- Carries a prosthetic thumb's knuckle on its rotating shaft, and must come off from outside the hand. 20 a year.
- Datum: the rotation axis, with z = 0 at the face of the palm cover, which has a 28 mm opening.
- Shaft: a 26 mm flange at z = −11 with a 15.5 mm recess 1.2 mm deep. M2.5 threads at 10.8 mm radius, at 192° and 147°; a screw tip stands 1 mm proud at −10°.
- Knuckle axis: through x = 3.5, y = −4.6, z = 6.3, the knuckle leaning 20° toward +x. Its foot, 17.2 × 11.5 mm, is 7.5 mm below that axis and reaches from 4 mm in front of it to 7.5 mm behind (+y), with a 10 × 5.4 mm tenon, centred under the axis, 4.5 mm long and an M3 thread up its middle.
- Behind the knuckle an 11.2 mm wide bracket with square edges swings down to 10 mm below the axis. Level with the foot, it reaches 15 mm behind the axis.
- A 1 mm motor lead passes through.
- Load: 20 N across the thumb's tip, 66 mm from the knuckle.

Most of this part is round, so I turn it from 6061: a 27 mm drum that passes through the cover, and a 29 mm disc that hides the edge of the opening. A 15.47 mm spigot centres it in the shaft's recess.

The knuckle leans, so its seat is milled with the hub on an angle plate. The tenon pocket is 10.06 × 5.46 mm and 4.8 mm deep, leaving 0.3 mm under the tenon so the foot seats first. Its M3 screw goes in from below, before the hub is fitted. A 12.2 mm wide relief clears the swinging bracket by 0.5 mm a side and 0.4 mm below. Its two rear corners are milled to a 2 mm radius, which leaves 0.2 mm to the bracket's edges; a 2.6 mm radius would overlap them by a few hundredths of a millimetre.

Two long M2.5 screws run from the disc's face into the shaft, so the whole thumb unscrews from outside; only its lead has to be unplugged inside the hand. A blind hole drops over the protruding screw tip, and the hub can then go on only one way round. The motor's lead leaves through a 3 mm slot.

CAD program (CadQuery, mm):

```python
"""Thumb hub."""

import math
import cadquery as cq

THUMB_AT = (3.5, -4.6, 6.3)
THUMB_TILT = 20
LEAD_IN = 0.3
BLOCK_FOOT = -7.5
TENON = 10
TENON_THICK = 5.4
TENON_R = 2.6
TENON_PLAY = 0.06
TENON_FLOOR = -12.3
DIGIT_SCREW_Z = -15.4
DISC_D, DISC_LOW, DISC_TOP, DRUM_D, DRUM_END, PILOT_D, PILOT = 29, 0.3, 2.3, 27, -11, 15.5, 1
HUB_SCREW_R, HUB_SCREW_ANGLES, STOP_SCREW_ANGLE, STOP_SOCKET = 10.8, (192, 147), -10, 1.8
HUB_SEAT, HUB_SEAT_R = ((-8.9, -4.3), (9.5, 8.5)), 2  # corners of the seat for the block
SWING_ROOM, SWING_FRONT, SWING_BACK, SWING_FLOOR = 12.2, -7.1, 16, -10.4  # room for the worm bracket
SWING_BACK_R = 2  # small enough to clear the bracket's square edges
HUB_LEAD_X, HUB_LEAD_Y, HUB_LEAD_SLOT, HUB_LEAD_TOP = 3.5, -10.4, 3, -0.9
SHAFT_PLAY = 0.03
SCREWS = {2: (0.4, 2.3, 3.8, 1.5, 4.48), 2.5: (0.45, 2.8, 4.5, 2, 5.6), 3: (0.5, 3.4, 5.5, 2.5, 6.72)}


def polar(r, angle):
    return r * math.cos(math.radians(angle)), r * math.sin(math.radians(angle))


def spun(profile):
    """Revolves a profile of (diameter, height) about the Z axis."""
    return cq.Workplane("XZ").polyline([(d / 2, h) for d, h in profile]).close().revolve(360, (0, 0, 0), (0, 1, 0))


def block(low, high, r, start, end):
    """A block between two corners and two levels, with rounded upright edges."""
    return (
        cq.Workplane("XY", origin=(low[0], low[1], start))
        .box(high[0] - low[0], high[1] - low[1], end - start, centered=False)
        .edges("|Z")
        .fillet(r)
    )


def rod(d, start, end):
    return cq.Workplane("XY", origin=(0, 0, start)).circle(d / 2).extrude(end - start)


def tenon(play=0):
    u, v = (TENON + play) / 2, (TENON_THICK + play) / 2
    return block((-u, -v), (u, v), TENON_R + play / 2, TENON_FLOOR, 0)


def swing_room(front, back, floor, r=TENON_R):
    return block((-SWING_ROOM / 2, front), (SWING_ROOM / 2, back), r, floor, 10)


def hub_lead_slot():
    inner = HUB_LEAD_Y + HUB_LEAD_SLOT / 2
    return (
        cq.Workplane("XY", origin=(HUB_LEAD_X, (inner - DISC_D) / 2, DRUM_END - PILOT))
        .slot2D(inner + DISC_D, HUB_LEAD_SLOT, 90)
        .extrude(HUB_LEAD_TOP - DRUM_END + PILOT)
    )


def make_thumb_hub():
    """Comes off from outside by its two screws; the stop screw's tip clocks it."""
    pilot = PILOT_D - SHAFT_PLAY
    hub = spun([(0, DRUM_END - PILOT), (pilot - 2 * LEAD_IN, DRUM_END - PILOT), (pilot, DRUM_END - PILOT + LEAD_IN), (pilot, DRUM_END), (DRUM_D - 1, DRUM_END), (DRUM_D, DRUM_END + 0.5),
                (DRUM_D, DISC_LOW), (DISC_D, DISC_LOW), (DISC_D, DISC_TOP - 0.4), (DISC_D - 0.8, DISC_TOP), (0, DISC_TOP)])

    # everything square to the tilted thumb
    for cutter in (
        block(*HUB_SEAT, HUB_SEAT_R, BLOCK_FOOT, 10),
        swing_room(SWING_FRONT, DISC_D, BLOCK_FOOT),
        swing_room(0, SWING_BACK, SWING_FLOOR, SWING_BACK_R),
        tenon(TENON_PLAY),
        rod(SCREWS[3][1], TENON_FLOOR - 4, TENON_FLOOR + 0.5),
        rod(6, DIGIT_SCREW_Z - 10.5, DIGIT_SCREW_Z),
    ):
        hub = hub.cut(cutter.rotate((0, 0, 0), (0, 1, 0), THUMB_TILT).translate(THUMB_AT))

    hub = hub.cut(hub_lead_slot())

    d = SCREWS[2.5][1]
    screws = (
        cq.Workplane("XY", origin=(0, 0, DRUM_END))
        .pushPoints([polar(HUB_SCREW_R, angle) for angle in HUB_SCREW_ANGLES])
        .circle(d / 2)
        .extrude(DISC_TOP - DRUM_END + 0.5)
    )
    stop = spun([(0, -0.5), (d, -0.5), (d, STOP_SOCKET), (0, STOP_SOCKET + 0.3 * d)])
    return hub.cut(screws).cut(stop.translate((*polar(HUB_SCREW_R, STOP_SCREW_ANGLE), DRUM_END)))


result = make_thumb_hub()
```
